This plate carries a microscope's turret of six objectives, 0.8 kg, which turns beneath it. Datum: the turret's axis, with heights from the objectives' shoulders.

Turret: the bearing's inner ring, 8 x 10.4, ends at 12. The toothed rim, 81 across, reaches 9; a ring with vees, at radius 37, reaches 12. An 8 mm shoulder screw comes from below, its shoulder ending at 17 and its M6 end at 28. It must centre the turret within 0.02 mm.

Above: a block rests on your part at 20.5, with a pocket 13 wide and 8 deep on the axis. A 28 mm motor (pilot 22, M2.5 on 23) stands at 20.5, 48 to the right, its pinion below. A 16 mm light beam crosses at 15°, 22.5 in front.

Also carry an M4 sensor 31 to the right, and a leaf spring, seated at 15.5, that presses a ball into the vees with 3.8 N, 150° from the front on the right. 150 a year.

Centring decides the shape. The shoulder needs a close hole, and the thread must lie in line with it, so both are cut in one clamping: 8 H7 up to 19, then M6. A plate ending at 20.5 would leave 1.5 mm of thread. A 12 mm boss rises 7.5 mm into the block's pocket and makes it 9.

A stock screw would miss the centring. An ISO 7379 shoulder (f9) may measure only 7.951, and in a hole of 8.015 it can sit 0.032 mm off centre, against 0.02 allowed. So the turret's designer is asked to order the screw with its shoulder ground to 8 h6, 7.991 at least: the hole then allows 0.012 mm and the bearing's inner ring 0.0045, together 0.017. It has to be made to that size: a stock shoulder, 7.987 at most, is already too thin to grind.

The rest is a milled 6061 plate, 8.2 mm thick, 86 mm across, with an arm to the motor. A land 10.4 wide and 0.3 high touches only the bearing's inner ring. A skirt, 1.8 thick, reaches 1 mm down over the toothed rim with 0.7 mm of air, and opens toward the pinion.

A 21 mm hole passes the slanting beam. The leaf lies in a pocket of its own outline on two M3 threads, and the sensor screws through the plate. Motor and block are held by sunk screws from below, and two dowel holes place the plate on the block.

CAD program (CadQuery, mm):

```python
"""Nosepiece cover."""

import math
import cadquery as cq

CLEARANCE = {2: 2.4, 2.5: 2.9, 3: 3.4, 4: 4.5, 5: 5.5, 6: 6.6}
COUNTERBORE = {2.5: 5, 3: 6.5, 4: 8, 5: 10}
DOWEL_SLIP = 3.01
SIDES = (-1, 1)

MODULE = 0.5

PORTS = 6
TURRET_TEETH, NOSE_PINION_TEETH, TURRET_Z = 160, 32, (-5, 11)
NOSE_COVER_D, NOSE_COVER_Z = 86, (12.3, 20.5)
NOSE_BOSS_D = 12
NOSE_BOSS_HIGH = 7.5
NOSE_PILOT_END = 19
NOSE_MOTOR_Y = MODULE * (TURRET_TEETH + NOSE_PINION_TEETH) / 2
CLICK_Z = (9, 12)
CLICK_R = 37.3
CLICK_VEE = 2.5
CLICK_BALL = 3
CLICK_HOLE = 2.6
LEAF_THICK = 0.4
LEAF_WIDE = 10
LEAF_ARM = 25
LEAF_ROOT = 15
LEAF_TIP = 3.5
LEAF_SEAT = 15.5
CLICK_ANGLES = [math.radians((k + 0.5) * 360 / PORTS) for k in range(PORTS)]
CLICK = (
    CLICK_R * math.cos(CLICK_ANGLES[2]),
    CLICK_R * math.sin(CLICK_ANGLES[2]),
    CLICK_Z[1] - CLICK_VEE / 2 + CLICK_BALL / 2 / math.sin(math.radians(45)),
)
BALL_UNDER = math.sqrt(CLICK_BALL ** 2 - CLICK_HOLE ** 2) / 2
LEAF_RISE = LEAF_SEAT - LEAF_THICK - CLICK[2]
LEAF_REACH = math.sqrt(LEAF_ARM ** 2 + BALL_UNDER ** 2 - LEAF_RISE ** 2)
# The spring's seat, at its bend
LEAF = cq.Location(
    cq.Vector(CLICK[0], CLICK[1], LEAF_SEAT), cq.Vector(0, 0, 1), -82
) * cq.Location(cq.Vector(LEAF_REACH, 0, 0))
LEAF_HOLES = [(4, 0), (11, 0)]
MAGNET_R = 31
HALL_SENSOR = (MAGNET_R * math.cos(CLICK_ANGLES[1]), MAGNET_R * math.sin(CLICK_ANGLES[1]))
NOSE_COVER_HOLES = [(x, s * y) for x, y in ((-6, 14), (12, 17)) for s in SIDES]
NOSE_COVER_DOWELS = [(3, s * 17) for s in SIDES]


def level(z, x=0, y=0):
    return cq.Workplane("XY", origin=(x, y, z))


def underside(y=0):
    """The cover's lower face, looking down."""
    return cq.Workplane(cq.Plane((0, y, NOSE_COVER_Z[0]), (1, 0, 0), (0, 0, -1)))


def leaf_pocket(grow, depth):
    """Room for the click spring laid flat, from its bend."""
    tip, half = LEAF_TIP + grow, LEAF_WIDE / 2 + grow
    side = [(-LEAF_ARM - tip, tip), (2 - LEAF_ARM, tip), (10 - LEAF_ARM, half), (LEAF_ROOT + grow, half)]
    pocket = (
        cq.Workplane("XY")
        .polyline(side + [(x, -y) for x, y in reversed(side)])
        .close()
        .extrude(-depth)
        .edges("|Z and <X")
        .fillet(tip - 0.5)
        .edges("|Z and >X")
        .fillet(2.5 + grow)
    )
    return cq.Workplane(obj=pocket.val().moved(LEAF))


def make_nosepiece_cover():
    (under, top), motor = NOSE_COVER_Z, NOSE_MOTOR_Y
    thick = top - under

    # Round cover with the motor's plate
    plate = (
        level(under, 0, (motor + 16) / 2)
        .rect(32, motor + 16)
        .extrude(thick)
        .edges("|Z")
        .fillet(3)
    )
    piece = (
        level(8)
        .circle(NOSE_COVER_D / 2)
        .extrude(top - 8)
        .union(plate)
        .cut(level(8).circle((NOSE_COVER_D - 3.6) / 2).extrude(under - 8))
        .cut(level(8, 0, (30 + motor) / 2).rect(34, motor - 30).extrude(under - 8))
        .union(level(TURRET_Z[1] + 1).circle(10.4 / 2).extrude(under - TURRET_Z[1] - 1))
    )

    piece = (
        piece.copyWorkplane(level(top))
        .pushPoints([(22.5, 0)])
        .hole(21, thick)
        .copyWorkplane(level(top))
        .pushPoints([(0, motor)])
        .hole(22.05, thick)  # NEMA 11
    )

    # Screws from below
    piece = (
        piece.copyWorkplane(underside(motor))
        .rarray(23, 23, 2, 2)
        .cboreHole(CLEARANCE[2.5], COUNTERBORE[2.5], 3.2, thick)
        .copyWorkplane(underside())
        .pushPoints(NOSE_COVER_HOLES)
        .cboreHole(CLEARANCE[3], COUNTERBORE[3], 3.2, thick)
    )

    # Boss for the turret's screw
    piece = (
        piece.union(level(top).circle(NOSE_BOSS_D / 2).extrude(NOSE_BOSS_HIGH))
        # reamed in line with the thread: it centres the turret's shoulder screw
        .cut(level(TURRET_Z[1]).circle(NOSE_SCREW["d"] / 2).extrude(NOSE_PILOT_END - TURRET_Z[1]))
        .cut(level(NOSE_PILOT_END).circle(NOSE_SCREW["size"] / 2).extrude(top + NOSE_BOSS_HIGH - NOSE_PILOT_END))
    )

    piece = piece.copyWorkplane(level(top)).pushPoints(NOSE_COVER_DOWELS).hole(DOWEL_SLIP, thick)

    # Click spring's pocket and its M3 threads
    leaf_threads = (
        cq.Workplane(cq.Plane(LEAF))
        .pushPoints(LEAF_HOLES)
        .circle(3 / 2)
        .extrude(top - LEAF_SEAT)
    )
    piece = piece.cut(leaf_pocket(0.6, LEAF_SEAT - 8)).cut(leaf_threads)

    # M4 thread for the Hall sensor
    return piece.copyWorkplane(level(top)).pushPoints([HALL_SENSOR]).hole(4, thick)


HUB_SCREW = dict(d=8, length=16, size=6, end=11, neck=(4.58, 2.6), relief=2, head=(13, 5.5), socket=3.3)  # ISO 7379
NOSE_SCREW = dict(HUB_SCREW, length=25)  # made to order, its shoulder ground to 8 h6

result = make_nosepiece_cover()
```
